- Rigid heart of a mecanum wheel's roller; an elastic tread is cast on it. 1,600 a year.
- Finished roller: a barrel 156 mm long, 67 mm across at the middle and 44 at the ends. The tread should be as thick as the room allows, and mustn't creep or peel.
- Datum: the roller's middle.
- Two drawn cup needle bearings, 22 mm outside and 20 long, lie from 52 to 72 mm to each side. They run on a 16 mm sleeve that passes through.
- Thrust washers, 22 x 28 mm, face each end; their inner faces are 153.9 mm apart. About 0.5 mm of end float is wanted.
- Collars of 21.5 mm reach from the washers inward to 73 mm from the middle.
- Load: 5.5 kN at any point along the barrel, 8.8 kN in a bump.
- Dusty concrete floors.

The tread wants room and the bearings want wall, so the outside follows the barrel. The core is 40 mm across over the middle 30 mm, then tapers to 29 mm at the necks. This leaves 13.5 mm of tread at the belly and 7.6 mm at the tips, with 3.5 mm of steel round each bearing. The thin tips are the price of bearings so near the ends.

C45 is turned from bar. Five grooves, 4 mm wide and about 1.5 mm deep, key the tread so that it doesn't hang on its bond alone.

The weakest section is at a bearing's middle, 29 mm outside and 22 mm inside. With 8.8 kN near the roller's tip, 14 mm further out, bending is 8.8 x 14 = 123 N m, or 77 MPa.

The seats are bored to 21.98 mm for a press fit and end at a shoulder 52 mm from the middle. The bearings mustn't be driven against it, as a drawn cup's thin lip bends: a press tool that stops on the core's end, with a nose 4.5 mm long, leaves them 0.2 mm short of it. A length of 153.4 mm gives the 0.5 mm of float.

The model, in build123d:

```python
"""Roller core."""

from build123d import *

LEAD = 0.5  # lead-in chamfer of the bearing seats
CORE_D, CORE_END_D, CORE_BAND, CORE_NECK_S = 40, 29, 30, 55  # leaves 13.5 mm of tread, which 5.5 kN squeeze by about 14%, and 7.6 mm at the tips
GROOVE_W, GROOVES = 4, [(0, 37), (25, 34), (45, 29)]  # place along the axle, root diameter: they key the tread
SEAT_S = 81
CAP_T = 2
CAP_S = SEAT_S - 0.05  # from the middle to the outer face of the flange behind each thrust washer; the roller goes into its wheel, between two faces 2 x SEAT_S apart, with 0.1 of play
NEEDLE_D = 22
NEEDLE_S = 52
NEEDLE_SEAT, CORE_BORE = NEEDLE_D - 0.02, 20  # N6 press fit for a drawn cup in steel, which stops just short of the shoulder
THRUST_T = 2
END_FLOAT = 0.5
CORE_L = 2 * (CAP_S - CAP_T - THRUST_T) - END_FLOAT


def face(origin, normal):
    """The place of a hole or a screw: Z points out of the material."""
    return Plane(origin, z_dir=normal).location


def rims(part, d):
    return part.edges().filter_by(GeomType.CIRCLE).filter_by(lambda edge: abs(2 * edge.radius - d) < 0.01)


def core_section():
    """Half of the core's section, without its bore: a band, two cones and two necks, with the grooves."""
    with BuildSketch() as section:
        Polygon((0, 0), (CORE_D / 2, 0), (CORE_D / 2, CORE_BAND / 2), (CORE_END_D / 2, CORE_NECK_S), (CORE_END_D / 2, CORE_L / 2), (0, CORE_L / 2), align=None)
        with Locations(*[(root / 2, s) for s, root in GROOVES]):
            Rectangle(CORE_D, GROOVE_W, align=(Align.MIN, Align.CENTER), mode=Mode.SUBTRACT)
        mirror(about=Plane.XZ)
    return section.sketch


section = core_section()
with BuildPart() as core:
    with BuildSketch(Plane.XZ):
        add(section)
    revolve(axis=Axis.Z)
    with Locations(face((0, 0, CORE_L / 2), (0, 0, 1)), face((0, 0, -CORE_L / 2), (0, 0, -1))):
        CounterBoreHole(CORE_BORE / 2, NEEDLE_SEAT / 2, CORE_L / 2 - NEEDLE_S)
    chamfer([rims(core, NEEDLE_SEAT).sort_by(Axis.Z)[end] for end in (0, -1)], LEAD)

result = core.part
```
